Yearly need: 1,000. This part is the palm of a two-finger gripper and holds its servo, cranks and links in their places.

Datum: midway between the two M3 screws that fix it to the wrist, which are 13 mm apart across the tool. x points to the fingertips, y to the left.
- Servo output at (18.5, -12.75). The underside of its 20 mm disc lies 2.1 mm above the tops of the servo's posts, give or take 0.6 mm.
- Servo posts, M3: (13.5 and 23.5, 22.1 and -27.4)
- Pivot of the driven crank, M3: (18.5, 12.75). It meshes with a gear on the servo's axis, module 1.5, with 0.2 mm of backlash.
- Follower pivots, M3: (37.2, ±4.8)

The fingers hold 200 g as far out as x = 91.5. The gripper itself weighs 90 g, centred near x = 25. Keep it light, because it rides at the end of the arm.

What matters here is where the holes lie, because they set the gear mesh and keep the fingers parallel. A flat plate of 2 mm aluminium 5052-H32 has them all in one part, with no fold to shift them.

The three pivot holes are drilled to 3.05 mm for M3 screws, so each locates its pivot closely. The posts' holes are 3.4 mm, so the servo can be shifted by 0.2 mm to set the mesh before its screws are tightened.

The servo's disc would clear the plate's top by only 0.1 mm, and may sit 0.6 mm lower. A 22 mm hole leaves 1 mm all round, so the disc runs free at any height. The web to the nearest post hole is 2.8 mm.

The load is 0.2 × 9.81 × 91.5 = 180 N mm, plus 22 N mm from the gripper. Through the wrist screws some 20 mm of width is left, or 13 mm³, so the stress is about 15 MPa.

With so little stress the outline can shrink to a margin round the holes: narrow at the wrist, wide at the servo, narrow again at the followers. Its corners are rounded to 3 mm.

The part in OpenSCAD (millimetres):

```openscad
// Gripper plate. Origin: 92.5 mm behind the brief's datum, toward the wrist, on the underside, which rests on the servo's posts.

$fn = 96;

T = 2;
CLEAR_3 = 3.4;
HORN_D = 20;
PALM_SCREW = [92.5, 6.5];
PALM_OUTLINE = [
    [87.5, -9.5], [87.5, 9.5], [99, 15], [101, 26.5], [121, 26.5], [124, 13],
    [134.5, 9], [134.5, -9], [126, -24], [121, -32], [101, -32], [97, -19]
];
MODULE = 1.5;
TEETH = 17;
CRANK_X = 111;
CRANK_Y = MODULE * TEETH / 2;
FOLLOWER_X = 129.7;
FOLLOWER_Y = 4.8;
PIVOT_HOLE = 3.05;  // a close fit: each hole locates one pivot
GRIP_SERVO = [40.4, 20, 10, 26.7];  // length, width, above and below the ears' underside
GRIP_SERVO_AXIS = 10.1;
GRIP_EARS = [for (x = [-24.75, 24.75], y = [-5, 5]) [GRIP_SERVO[0] / 2 - GRIP_SERVO_AXIS + x, y]];
GRIP_HORN_HOLE = HORN_D + 2;  // in the plate: the horn runs clear at any height
GRIP_POSTS = [for (ear = GRIP_EARS) [CRANK_X - ear[1], ear[0] - CRANK_Y]];
SIDES = [1, -1];

// Rounds outer and inner corners alike
module outline(points, radius) {
    offset(r = -radius)
        offset(r = 2 * radius)
            offset(delta = -radius)
                polygon(points);
}

module holes(diameter, points) {
    for (p = points)
        translate(p)
            circle(d = diameter);
}

linear_extrude(height = T)
    difference() {
        outline(PALM_OUTLINE, 3);
        holes(GRIP_HORN_HOLE, [[CRANK_X, -CRANK_Y]]);
        holes(CLEAR_3, GRIP_POSTS);
        holes(CLEAR_3, [for (s = SIDES) [PALM_SCREW[0], s * PALM_SCREW[1]]]);
        holes(PIVOT_HOLE, [[CRANK_X, CRANK_Y]]);
        holes(PIVOT_HOLE, [for (s = SIDES) [FOLLOWER_X, s * FOLLOWER_Y]]);
    }
```
